A heavy trolley's two box girders each overhang the far axle. This part closes the underside of one overhang.

- Above it stand two parallel webs, each 25 mm thick and 210 mm over their outer faces, with level lower edges.
- Measured from the arch in the webs (0), the open underside runs to 647.5 mm, where the webs drop down again.
- A cross beam's lower flange, 25 mm thick and 150 mm wide, meets its inner edge at 572.5 mm, flush above and below. That flange can be cut to length.
- Bending moment in the girder at 0: up to 13 kN m, from payload, battery and frame.
- Once the part is in place, its joints can be reached only from outside the webs.
- Indoor use.
- 120 a year.

The underside needs a flat strip, so it is laser-cut from S235 plate: 647.5 x 240 x 25 mm.

The width comes from the welds. The webs measure 210 mm over all, so 240 leaves a ledge of 15 mm outside each one for a fillet weld. A strip of 210 mm would leave no ledge.

The thickness follows the cross beam's flange, so that the two butt flush. Strength would allow less. The moment of 13 kN m acts over about 200 mm between flange and deck, which puts 65 kN into 6,000 mm², or 11 MPa.

The ends are square and fill the opening exactly. There are no holes.

The model, in build123d:

```python
"""Tail flange, centred on the origin. It runs along y; its end at the arch, the brief's 0, lies at y = -323.75."""

from build123d import *

WHEELBASE, BAY = 2800, 560
ROCKER_Y = WHEELBASE / 2
STATIONS = [k * BAY for k in range(-4, 5)]
GIRDER_T = 25
FLANGE_W = 240
CROSS_T = 25
CROSS_FLANGE_W = 150
CHEEK_Y = STATIONS[-1] + CROSS_FLANGE_W / 2
BAY_CLEAR = BAY - CROSS_T
SADDLE_FAR = ROCKER_Y + BAY_CLEAR / 2
length = FLANGE_W
width = CHEEK_Y - SADDLE_FAR
thickness = GIRDER_T
holes = ()
snipe = 0

with BuildPart() as part:
    with BuildSketch() as outline:
        Rectangle(length, width)
        if snipe:
            chamfer(outline.vertices(), snipe)
        for d, spots in holes:
            with Locations(*spots):
                Circle(d / 2, mode=Mode.SUBTRACT)
    extrude(amount=thickness / 2, both=True)

result = part.part
```
